A contactor's 230 V coil, 2,800 turns of 0.17 mm enamelled wire, needs an insulating former that also supports the return springs; there are two contactors in each product, so 6,000 formers a year. Measured from the magnet core's back, on which it stands, its top must be at 22 mm; a 14 × 20 mm middle leg enters from below and the armature's matching leg slides in from above through 5 mm, between outer legs whose inner faces are 32 mm apart. On top, two springs of 5.8 mm bore stand 11.5 mm to either side of the centre and press with up to 5.6 N each, and the housing's end walls bear down 17.5 to 18.9 mm from the centre, across the line of the legs; it all runs warm inside a closed box.

The former separates a mains winding from bare steel and sits in the coil's heat, so it is moulded in flame-retardant, glass-filled nylon.

The bore is 14.5 × 20.5 mm at its narrow upper end, 0.25 mm clear of the armature's leg on every side, and widens downward with the draft. A barrel with walls of up to 1.5 mm surrounds it, between two flanges 1.5 mm thick at the middle.

That leaves a winding room 19 mm high. The flanges are 31.4 mm wide, which clears the outer legs by 0.3 mm a side and gives nearly 7 mm for the wire. The copper takes 2,800 × 0.0227 = 64 mm², about half of a winding 6.5 mm deep, so it need not be laid perfectly.

Across the legs the flanges are 41 mm long. They reach 20.5 mm from the centre, under the housing's walls, which hold the bobbin down without screws. Two tapered pegs, 5.4 mm at the foot and 1.5 mm high, centre the springs. The winding room is drafted both ways from the middle for two slides.

The model, in CadQuery:

```python
"""Bobbin."""

from math import radians, sin, tan
import cadquery as cq

K_W = 56
K_L = 66
DRAFT = 0.5
LEG = 7
WINDOW = 9
STACK = 20
BOBBIN_H = 22
BOBBIN_WALL = 1.5
RETURN_X = LEG + WINDOW / 2


def both_sides(points):
    """The right half of an outline, followed by its mirror image."""
    return [*points, *[(-x, y) for x, y in reversed(points)]]


BORE_W, BORE_L = 2 * LEG + 0.5, STACK + 0.5
BARREL_W, BARREL_L = BORE_W + 2 * BOBBIN_WALL, BORE_L + 2 * BOBBIN_WALL


def winding_room():
    """The space between the bobbin's flanges, drafted both ways for the side cores."""
    half, rise = BOBBIN_H / 2 - BOBBIN_WALL, K_L * sin(radians(DRAFT)) + 0.1
    points = both_sides([(half + rise, -K_L), (half, 0), (half + rise, K_L)])
    return (
        cq.Workplane("YZ")
        .polyline([(y, BOBBIN_H / 2 + z) for z, y in points])
        .close()
        .extrude(K_W, both=True)
    )


barrel = (
    cq.Workplane("XY")
    .polyline(both_sides([(BARREL_W / 2 - 0.2, -BARREL_L / 2), (BARREL_W / 2, 0),
                          (BARREL_W / 2 - 0.2, BARREL_L / 2)]))
    .close()
    .extrude(BOBBIN_H)
    .edges("|Z and (<Y or >Y)")
    .fillet(1.5)
)

# seats of the return springs
seat = cq.Solid.makeCone(2.7, 2.3, 1.5)
seats = (
    cq.Workplane("XY", origin=(0, 0, BOBBIN_H))
    .pushPoints([(-RETURN_X, 0), (RETURN_X, 0)])
    .eachpoint(lambda loc: seat.moved(loc), useLocalCoordinates=True)
)

# the bore widens downwards
spread = 2 * BOBBIN_H * tan(radians(DRAFT))
bore = (
    cq.Workplane("XY")
    .rect(BORE_W + spread, BORE_L + spread)
    .workplane(offset=BOBBIN_H)
    .rect(BORE_W, BORE_L)
    .loft()
)

result = (
    cq.Workplane("XY")
    .box(2 * (LEG + WINDOW) - 0.6, 41, BOBBIN_H, centered=(True, True, False))
    .edges("|Z")
    .fillet(2)
    .cut(winding_room())
    .union(barrel)
    .union(seats)
    .cut(bore)
)
```
